On a robot's forearm a plastic hood 75 mm wide and 31 mm high, with a crown of 83 mm radius, covers the user's connectors, and this plate stands against its open front and carries on its outline. From the middle of its lower edge, it has to hold a 9-pin D-sub coupler 15 mm up (body 18.4 × 10.4 mm, two M3 studs 25 mm apart) and two air unions with M8 threads, and it is fastened from below by two M3 screws, 32 mm to each side and 4.75 mm behind its front, through a cover 2 mm thick. Plugs are pushed in and pulled out by hand, the plate may be up to 12 mm thick, and 1,500 are needed a year.

The screws come up through the cover into the plate's lower edge, and this sets the thickness. At 9.5 mm, an M3 thread in the middle of the edge has 3.25 mm of metal on each side. It is 6 mm deep and ends below the air unions' holes.

6061-T6 holds those threads when plugs are pulled. The outline follows the hood, so it is milled from flat bar, faced from the back and anodised.

The coupler gets a window 19 × 11 mm with 2.5 mm corners, which a small end mill can cut, and two M3 threads 7.5 mm deep for its studs. Between window and thread 1.5 mm of metal remains. The air unions pass through 8.2 mm holes, 25 mm to each side and 14 mm up, which keeps them clear of the coupler's flange.

The part in CadQuery (millimetres):

```python
"""Near pod plate. The origin is the middle of the lower edge, on the back face: x runs across, y is the height and z points forward, so UP is toward the plate's front and NEAR toward its lower edge."""

import math
import cadquery as cq

PITCH = {3: 0.5}


def polar(r, angle, centre=(0, 0)):
    return centre[0] + r * math.cos(math.radians(angle)), centre[1] + r * math.sin(math.radians(angle))


def outline(circles):
    """Lines and arcs laid anticlockwise round circles (x, y, r), as a belt runs."""
    turns = []
    for (x1, y1, r1), (x2, y2, r2) in zip(circles, circles[1:] + circles[:1]):
        turns.append(math.degrees(math.atan2(y2 - y1, x2 - x1) - math.acos((r1 - r2) / math.hypot(x2 - x1, y2 - y1))))
    x, y, r = circles[0]
    wire = cq.Workplane("XY").moveTo(*polar(r, turns[-1], (x, y)))
    for k, (x, y, r) in enumerate(circles):
        come, go = turns[k - 1], turns[k]
        sweep = (go - come) % 360
        if k:
            wire = wire.lineTo(*polar(r, come, (x, y)))
        wire = wire.threePointArc(polar(r, come + sweep / 2, (x, y)), polar(r, come + sweep, (x, y)))
    return wire.close()


def tapped(mouths, d, depth):
    """Blind threads at the points in hand, with the core drilled two pitches deeper."""
    return mouths.cboreHole(d - PITCH[d], d, depth, depth + 2 * PITCH[d])


POD_MOUTH = 112.5
POD_FRONT = 122
POD_HALF = 37.5
POD_HEIGHT = 31
POD_CROWN = 83
POD_PLATE_SCREWS = [s * 32 for s in (-1, 1)]
SOCKET_CUT, SOCKET_SCREWS, SOCKET_HEIGHT = (19, 11), 25, 15  # window for the D-sub coupler, distance between its screws, height of its middle
SOCKET_CORNER = 2.5
AIR_PITCH = 50
POD_PLATE_T = POD_FRONT - POD_MOUTH
POD_PLATE = [(1 - POD_HALF, 1, 1), (POD_HALF - 1, 1, 1), (33.2, 20.3, 3.5), (0, POD_HEIGHT - POD_CROWN, POD_CROWN), (-33.2, 20.3, 3.5)]
POD_PORTS = [(s * AIR_PITCH / 2, SOCKET_HEIGHT - 1) for s in (-1, 1)]

plate = outline(POD_PLATE).extrude(POD_PLATE_T)

# socket window
plate = (
    plate.faces(">Z").workplane(origin=(0, 0, 0))
    .moveTo(0, SOCKET_HEIGHT)
    .rect(SOCKET_CUT[0] - 2 * SOCKET_CORNER, SOCKET_CUT[1] - 2 * SOCKET_CORNER)
    .offset2D(SOCKET_CORNER)
    .cutThruAll()
)

# socket screws
plate = tapped(
    plate.faces(">Z").workplane(origin=(0, 0, 0))
    .pushPoints([(s * SOCKET_SCREWS / 2, SOCKET_HEIGHT) for s in (-1, 1)]),
    3, 7.5,
)

# air unions
plate = plate.faces(">Z").workplane(origin=(0, 0, 0)).pushPoints(POD_PORTS).hole(8.2)

# cover screws
plate = tapped(
    plate.faces("<Y").workplane(origin=(0, 0, 0))
    .pushPoints([(x, POD_PLATE_T / 2) for x in POD_PLATE_SCREWS]),
    3, 6,
)

result = plate
```
